- Upper half of the gearbox for a floor robot's side brush. It also carries a bump switch.
- Datum: brush axis, at the motor's mounting face. z down, x rearward, y toward the robot's middle.
- Motor on top at (-20.2, 23.3): 6 mm boss, two M2 threads 8.5 mm either side, on a line at -45°.
- Gears between z 2.3 and 12.7, with tip radii: output 18.2 at the datum, second 15.4 at (4.7, 21.9), first 12.4 at (-9.6, 33.9). The last two turn on 2 × 14 mm steel pins.
- The output's nylon shaft, 8 mm, needs a bearing above the gear.
- A cover 2 mm thick closes it at z 13. Chassis posts for 2.9 mm screws end at z 15: (7, -23.6), (19.2, 39.1), (-29, 43).
- The switch lies 5 mm above the face. Its 2 mm mounting holes are at (-15.1, -5.5) and (-10.7, -10.3).
- Jam: 0.17 N m at 130 rpm or less. Greased inside.
- Volume: 100,000 a year.

The brush turns slowly, so a plain bearing will do. I make the case of acetal and let the nylon shaft run in an 8.2 mm hole in its 2 mm floor. That saves a ball bearing.

The tub follows the four axes with 1.8 mm walls and clears the gears by about 0.7 mm or more. Two bosses, 4.4 mm across, hold the pins' ends and carry the gears' faces. A jam puts 0.17 / 0.0176 = 10 N on the output's teeth, which is light work for these seats.

Three ears, 1.6 mm thick, lie at the open edge over the chassis posts. Their screws go through case and cover into the chassis, so the same three close the gearbox and hold it down.

The bump switch stands on a 5 mm pedestal moulded onto the top. A 1.9 mm peg enters one of its holes and a small screw the other. The screw's hole ends above the floor, so no grease gets out.

The part in FreeCAD (millimetres):

```python
"""Side gear case."""

import math
import FreeCAD as App
import Part
from FreeCAD import Vector

THIN = 2.0
DRAFT = 0.6
SLOPE = math.tan(math.radians(DRAFT))
COVE = 1
CLEAR = 3.2
TINY_BOSS, TINY_PILOT, TINY_DEPTH = 4.4, 1.5, 4.3  # for the 1.9 screws of the microswitches
LAND = 2.4  # length of a moulded seat that has no draft
BUMP_SWITCH_R = 149.25
BUMP_SWITCH_Z = 41
BUMP_SWITCH_ANGLE = 138
SW_PEG = 1.9
PINION_TEETH = 12
STAGES = [(0.5, 48), (0.6, 50), (0.8, 44)]  # module, teeth of the wheel
CENTRES = [m * (PINION_TEETH + z) / 2 for m, z in STAGES]
CASE_Z = 13
THRUST_D, THRUST = 4.4, 0.4  # the gears run between bosses round their pins, clear of their gates
PIN_PRESS = 1.98
PIN_Z = 0.8
FLAT_MOTOR_BOSS = 6
FLAT_MOTOR_SCREW = 8.5
BRUSH_X = -98
BRUSH_Y = 92
SIDE_SEAT_Z, SIDE_EAR, SIDE_TRAIN_ANGLES = 36, 1.6, (78, 140, -135)
SIDE_SCREWS = [(7, -23.6), (19.2, 39.1), (-29, 43)]
SIDE_SHAFT_D = 8


def polar(r, angle, origin=(0, 0)):
    return origin[0] + r * math.cos(math.radians(angle)), origin[1] + r * math.sin(math.radians(angle))


def chain(lengths, angles):
    """Centres of a gear train, each a centre distance from the last."""
    points = [(0, 0)]
    for length, angle in zip(lengths, angles):
        points.append(polar(length, angle, points[-1]))
    return points


def hull(circles, inset=0, z=0):
    """The outline of a band laid round circles (centre, radius)."""
    circles = [(c, r - inset) for c, r in circles]
    reach = lambda c, a: c[0][0] * math.cos(math.radians(a)) + c[0][1] * math.sin(math.radians(a)) + c[1]
    outer = [max(circles, key=lambda c: reach(c, a + 0.5)) for a in range(360)]
    ring = [c for c, before in zip(outer, outer[-1:] + outer) if c != before]
    sides = [math.degrees(math.atan2(b[0][1] - a[0][1], b[0][0] - a[0][0]) - math.acos((a[1] - b[1]) / math.dist(a[0], b[0]))) for a, b in zip(ring, ring[1:] + ring[:1])]
    edges = []
    for (c, r), (c2, r2), a0, a1 in zip(ring, ring[1:] + ring[:1], sides[-1:] + sides, sides):
        start, middle, end = [Vector(*polar(r, a, c), z) for a in (a0, a0 + (a1 - a0) % 360 / 2, a1)]
        edges.append(Part.Arc(start, middle, end).toShape())
        edges.append(Part.LineSegment(end, Vector(*polar(r2, a1, c2), z)).toShape())
    return Part.Wire(edges)


def slab(circles, z0, z1, inset=0):
    """A hull at height z0, extruded to z1; its sides lean in toward z1."""
    return Part.makeLoft([hull(circles, inset, z0), hull(circles, inset + SLOPE * abs(z1 - z0), z1)], True, True)


def plate(circles, z0, z1):
    return Part.Face(hull(circles, 0, z0)).extrude(Vector(0, 0, z1 - z0))


def post(at, d, z0, z1):
    """A round post of diameter d at z0 that narrows toward z1."""
    return Part.makeCone(d / 2, d / 2 - SLOPE * (z1 - z0), z1 - z0, Vector(*at, z0))


def pin(at, d, z0, z1):
    return Part.makeCylinder(d / 2, z1 - z0, Vector(*at, z0))


def screw_hole(at, d, z, depth):
    """A blind hole down from z with a lead-in."""
    down = Vector(0, 0, -1)
    lead = Part.makeCone(d / 2 + 0.35, d / 2, 0.35, Vector(*at, z), down)
    return lead.fuse(Part.makeCone(d / 2, d / 2 - SLOPE * depth, depth - 0.35, Vector(*at, z - 0.35), down))


def facing(radius, bearing, z=0):
    """A placement at height z whose y axis points outward."""
    return App.Placement(Vector(*polar(radius, bearing), z), App.Rotation(Vector(0, 0, 1), bearing - 90))


BOTH = (1, -1)
ORIGIN = (0, 0)
SW_PITCH = 6.5  # between the mounting holes


def switch_seat(z):
    """Peg and pilot hole of a microswitch that lies at height z; the screw is on -x."""
    return pin((SW_PITCH / 2, 0), SW_PEG, z, z + LAND), screw_hole((-SW_PITCH / 2, 0), TINY_PILOT, z, TINY_DEPTH)


def bump_seat(foot):
    """Pedestal with its peg, and the pilot hole, for a bump switch, in the frame of this case, whose z points down from the foot."""
    turn = App.Placement(Vector(0, 0, 0), App.Rotation(Vector(1, 0, 0), 180))
    brush = App.Placement(Vector(-BRUSH_X, BRUSH_Y, 0), App.Rotation())
    on = (brush * facing(BUMP_SWITCH_R, -BUMP_SWITCH_ANGLE, foot) * turn).toMatrix()
    peg, hole = switch_seat(BUMP_SWITCH_Z)
    more = SLOPE * (BUMP_SWITCH_Z - foot)
    web = Part.makeWedge(-SW_PITCH / 2, foot, -1.1 - more, -1.1, -SW_PITCH / 2 + more,
                         5.5, BUMP_SWITCH_Z, 1.1 + more, 1.1, 5.5 - more)
    web = web.rotated(Vector(0, 0, 0), Vector(1, 0, 0), 90)
    boss = post((-SW_PITCH / 2, 0), TINY_BOSS + 2 * more, foot, BUMP_SWITCH_Z)
    return [shape.transformed(on) for shape in (web, boss, peg)], hole.transformed(on)


def gear_room(lobes, wall):
    """The room inside a gearbox, with a cove round its floor."""
    room = slab(lobes, CASE_Z, THIN, wall)
    return room.makeFillet(COVE, [e for e in room.Edges if abs(e.CenterOfMass.z - THIN) < 1e-4])


def pin_seats(case, pins):
    case = case.fuse([post(at, THRUST_D, THIN, THIN + THRUST) for at in pins])
    return case.cut([pin(at, PIN_PRESS, PIN_Z, THIN + THRUST) for at in pins])


SIDE_AXES = chain(CENTRES[::-1], SIDE_TRAIN_ANGLES)
SIDE_LOBES = list(zip(SIDE_AXES, (20.8, 18.2, 15.2, 13.4)))
SIDE_MOTOR_TURN = SIDE_TRAIN_ANGLES[-1] + 90


def side_ears(z0, z1):
    middle = SIDE_AXES[1]
    ears = [[(at, 3.8), (polar(7, math.degrees(math.atan2(middle[1] - at[1], middle[0] - at[0])), at), 5)] for at in SIDE_SCREWS]
    return [plate(ear, z0, z1).cut(pin(at, CLEAR, z0, z1)) for ear, at in zip(ears, SIDE_SCREWS)]


case = slab(SIDE_LOBES, CASE_Z, 0)
pedestal, hole = bump_seat(SIDE_SEAT_Z)
case = case.fuse(side_ears(CASE_Z - SIDE_EAR, CASE_Z) + pedestal).removeSplitter()
case = case.cut(hole)
case = case.cut([gear_room(SIDE_LOBES, THIN - 0.2), pin(SIDE_AXES[3], FLAT_MOTOR_BOSS + 0.1, 0, THIN), pin(ORIGIN, SIDE_SHAFT_D + 0.2, 0, THIN)]
                + [pin(polar(s * FLAT_MOTOR_SCREW, SIDE_MOTOR_TURN, SIDE_AXES[3]), 2.3, 0, THIN) for s in BOTH])
case = pin_seats(case, SIDE_AXES[1:3])

result = case.removeSplitter()
Part.show(result)
```
